Design the link between elbow and wrist of a wafer robot, 177.8 mm between axes. Datum: elbow axis and the link's underside.

- **Elbow:** from below, a hub with a 43.96 mm neck ends at height 1, with four M3 threads on a 38 mm circle and a 3 mm dowel. A fixed pulley, 24.4 mm across, stands through it up to 18.9.
- **Wrist:** a post with a 43.96 mm foot stands at height 3.5, held from below by four M3 screws on a 34 mm circle. Its pulley, with the belt, is 50.9 mm across.
- **Belt:** 10 mm wide, from height 8.7. A 20 mm roller at (80, 9.2) bends one span inward, on a stud adjusted from below. Its seat is at 7.7.
- A 3 mm lid closes the link at 21.5; its screw bosses hang 6 mm down. A lip, 1 mm deep, locates it inside the walls and covers the seam.
- A 3 mm tube and a 2 mm cable cross the elbow pulley side by side, under a groove in the lid, 1.3 mm deep.

The link below is 1 mm away. Loads: 1.2 N m of twist from the hand, 322 N of belt pull. Cleanroom; 300 a year.

Twist decides the form: an open trough is soft, so the lid must close it into a box. Eight screws from below do that. Five stand in pillars on the walls. Where the belt hugs the wall, three stand in a rib inside its loop.

The link is milled from 6061 plate on both sides, tumbled and black anodised. It is 56 mm wide with round ends. At the wrist the inside radius is 26.3 mm, 0.9 mm clear of the belt, which leaves a 1.7 mm wall; at the elbow the wall is 2.5 mm. The floor is 4.3 mm.

The rim ends at 21.3 mm, 0.2 below the lid, so the lid seats on its bosses alone, right at the screws. A 44 mm recess, 1 mm deep, centres the elbow hub, and another, 0.8 mm deep, seats the wrist post. The roller's boss has a pivot hole and a curved slot, reached from a well underneath. A notched pillar beside the elbow carries tube and cable over the pulley.

The model, in build123d:

```python
"""Forearm."""

from math import acos, asin, atan2, cos, degrees, hypot, radians, sin
from build123d import *

CLEARANCE = {1.6: 1.8, 2: 2.4, 2.5: 2.9, 3: 3.4, 4: 4.5, 5: 5.5, 6: 6.6}
COUNTERBORE = {2.5: 5.2, 3: 6.1, 4: 7.5, 5: 9.5, 6: 10.5}
COUNTERSINK = {1.6: 3.2, 2: 4.48, 2.5: 5.6, 3: 6.72, 4: 8.96}
EASY = 0.1  # play of a dowel that only clocks a piece
EDGE = 0.5  # broken edges and lead-ins


def ring(count, radius, start=0):
    return [(radius * cos(radians(start + 360 * k / count)), radius * sin(radians(start + 360 * k / count))) for k in range(count)]


def grid(xs, ys):
    return [(x, y) for x in xs for y in ys]


def moved(points, dx=0, dy=0, angle=0):
    c, s = cos(radians(angle)), sin(radians(angle))
    return [(dx + x * c - y * s, dy + x * s + y * c) for x, y in points]


LINK = 177.8
TIP_R = 28
TIP_INSIDE = 26.3
ELBOW_INSIDE = 25.5
LID_BOSS = 6
LID_BOSS_D, PILLAR_D, PILLAR_INSET, PILLAR_FILLET, LID_SINK = 7, 9, 3.7, 2.5, 3.7
FORE_H = 21.5
FORE_FLOOR = 4.3
FORE_SEAT = 3.5
FORE_RIM = FORE_H - 0.2  # rim and saddle stay clear of the lid, which seats on its eight bosses alone


def along_wall(root_inside, side, runs):
    """Places for pillars on a link's wall, so far from the start of its straight."""
    lean = degrees(asin((root_inside - TIP_INSIDE) / LINK))
    return moved([(run, side * (root_inside - PILLAR_INSET)) for run in runs], angle=-side * lean)


FORE_WALL_PILLARS, FORE_INNER_PILLARS = along_wall(ELBOW_INSIDE, -1, [52]) + along_wall(ELBOW_INSIDE, 1, (28, 55, 108, 135)), moved(grid((84, 112, 140), [0]), 0, -6.8, -4)
FORE_PILLARS = FORE_WALL_PILLARS + FORE_INNER_PILLARS
FORE_BELT = (8.7, 10)
FORE_IDLER = (80, 9.2)
IDLER_H = 12
IDLER_BOSS = 14
ECCENTRIC, ECCENTRIC_SWING, ECCENTRIC_WELL, SLOT_W = 2.6, 60, (15.6, 2.7), 3.2
ECCENTRIC_SCREWS = [(-ECCENTRIC, 0), (ECCENTRIC, 0)]  # it swings on the first; the second runs in a slot
FOOT_D = 44
NECK_D = 44
POST_FOOT_SCREWS = ring(4, 17, 45)
HUB_SCREW_R = 19
HUB_RECESS = 1
HUB_SCREWS, HUB_DOWEL = ring(4, HUB_SCREW_R, 45), ring(1, HUB_SCREW_R, 67.5)
SADDLE_AT = (20, -1.1)
SADDLE_D = 10
SADDLE_W = 5.6
SADDLE_Z = 19.5
UP, DOWN = (Align.CENTER, Align.CENTER, Align.MIN), (Align.CENTER, Align.CENTER, Align.MAX)


def at(way, level, points):
    """Places on the face at that level which looks that way, each with its z out of the face."""
    k = "xyz".index(way[1])
    normal = [float(way[0] + "1") * (i == k) for i in range(3)]
    return [Plane(origin=(*p[:k], level, *p[k:]), z_dir=normal).location for p in points]


def drilled(places, d, depth):
    with Locations(*places):
        Cylinder(d / 2, depth, align=DOWN, mode=Mode.SUBTRACT)


def counterbored(places, d, depth, sink):
    drilled(places, CLEARANCE[d], depth)
    drilled(places, COUNTERBORE[d], sink)


def countersunk(places, d, depth):
    drilled(places, CLEARANCE[d], depth)
    with Locations(*places):
        Cone(0, COUNTERSINK[d] / 2, COUNTERSINK[d] / 2, align=DOWN, mode=Mode.SUBTRACT)


def wrapped(wheels, z=0):
    """The face inside a band round wheels (x, y, radius), counter-clockwise; a negative radius presses on the band's back."""
    spans = []
    for (ax, ay, ar), (bx, by, br) in zip(wheels, wheels[1:] + wheels[:1]):
        out = atan2(by - ay, bx - ax) - acos((ar - br) / hypot(bx - ax, by - ay))
        spans.append((Vector(ax + ar * cos(out), ay + ar * sin(out)), Vector(bx + br * cos(out), by + br * sin(out))))
    with BuildSketch(Plane.XY.offset(z)) as face:
        with BuildLine():
            for (start, end), (following, _) in zip(spans, spans[1:] + spans[:1]):
                Line(start, end)
                TangentArc(end, following, tangent=end - start)
        make_face()
    return face.sketch


def link(root_r, tip_r, z=0):
    return wrapped([(0, 0, root_r), (LINK, 0, tip_r)], z)


def rim(part, level):
    """The outer edges of the face at that height."""
    return part.faces().filter_by(Plane.XY).filter_by_position(Axis.Z, level - 0.01, level + 0.01).sort_by(SortBy.AREA)[-1].outer_wire().edges()


def eccentric_slot(idler):
    """Start, middle and end of the arc in which an eccentric's second screw runs."""
    pivot = moved(ECCENTRIC_SCREWS, *idler)[0]
    return [moved([(2 * ECCENTRIC, 0)], *pivot, angle)[0] for angle in (-ECCENTRIC_SWING, 0, ECCENTRIC_SWING)]


def idler_z(belt):
    return belt[0] + belt[1] / 2 - IDLER_H / 2


def link_room(root_r, tip_r, pillars, d):
    """The room inside a link's wall or a lid's lip, with round pillars blended into its sides."""
    with BuildSketch() as room:
        add(link(root_r, tip_r))
        with Locations(*[Location(spot, 90 if spot[1] > 0 else -90) for spot in pillars]):
            Circle(d / 2, mode=Mode.SUBTRACT)
        fillet([corner for corner in room.vertices() if any(hypot(corner.X - x, corner.Y - y) < d for x, y in pillars)], PILLAR_FILLET)
    return room.sketch


def wall_pillars(root_inside, pillars):
    """The pillars on a link's walls."""
    room = link_room(root_inside, TIP_INSIDE, pillars, PILLAR_D)
    with BuildSketch() as metal:
        add(link(root_inside, TIP_INSIDE))
        add(room, mode=Mode.SUBTRACT)
    return metal.sketch


def link_inside(height, seat, pillars, idler, belt):
    """What both links have inside: holes for the lid's screws, the next post's seat, and the boss of the idler, which is set from below with the arm closed."""
    with Locations(idler):
        Cylinder(IDLER_BOSS / 2, idler_z(belt), align=UP)
    drilled(at("-z", 0, [idler]), *ECCENTRIC_WELL)
    drilled(at("-z", 0, moved(ECCENTRIC_SCREWS[:1], *idler)), CLEARANCE[2.5], idler_z(belt))
    extrude(slot_face(eccentric_slot(idler)), idler_z(belt), dir=(0, 0, 1), mode=Mode.SUBTRACT)
    drilled(at("+z", seat + 1, [(LINK, 0)]), FOOT_D, 1)
    counterbored(at("-z", 0, pillars), 3, height - LID_BOSS, LID_SINK)
    countersunk(at("-z", 0, moved(POST_FOOT_SCREWS, LINK)), 3, seat)


def rib(pillars, width):
    """A wall through a row of screws."""
    with BuildSketch() as wall:
        SlotCenterPoint((Vector(pillars[0]) + Vector(pillars[-1])) / 2, pillars[-1], width)
    return wall.sketch


def slot_face(arc):
    with BuildSketch() as slot:
        SlotArc(Edge.make_three_point_arc(*arc), SLOT_W)
    return slot.sketch


def hub_seat(floor):
    """The underside of forearm and hand, where a joint's hub is screwed on."""
    drilled(at("-z", 0, [(0, 0)]), NECK_D, HUB_RECESS)
    drilled(at("-z", 0, [(0, 0)]), 29, floor)


with BuildPart() as arm:
    extrude(link(TIP_R, TIP_R), FORE_RIM)
    chamfer(rim(arm, 0), EDGE)
    chamfer(rim(arm, FORE_RIM), 0.3)
    extrude(link(ELBOW_INSIDE, TIP_INSIDE, FORE_FLOOR), FORE_H, mode=Mode.SUBTRACT)
    extrude(wall_pillars(ELBOW_INSIDE, FORE_WALL_PILLARS), FORE_H - LID_BOSS, dir=(0, 0, 1))
    extrude(rib(FORE_INNER_PILLARS, LID_BOSS_D), FORE_H - LID_BOSS)
    link_inside(FORE_H, FORE_SEAT, FORE_PILLARS, FORE_IDLER, FORE_BELT)
    with Locations(SADDLE_AT):  # holds tube and cable up under the lid, clear of pulley and belt
        Cylinder(SADDLE_D / 2, FORE_RIM, align=UP)
    with Locations((*SADDLE_AT, SADDLE_Z)):
        Box(SADDLE_D + 1, SADDLE_W, FORE_H, align=UP, mode=Mode.SUBTRACT)
    hub_seat(FORE_FLOOR)
    drilled(at("-z", 0, HUB_SCREWS), CLEARANCE[3], FORE_FLOOR)
    drilled(at("-z", 0, HUB_DOWEL), 3 + EASY, FORE_FLOOR)

result = arm.part
```
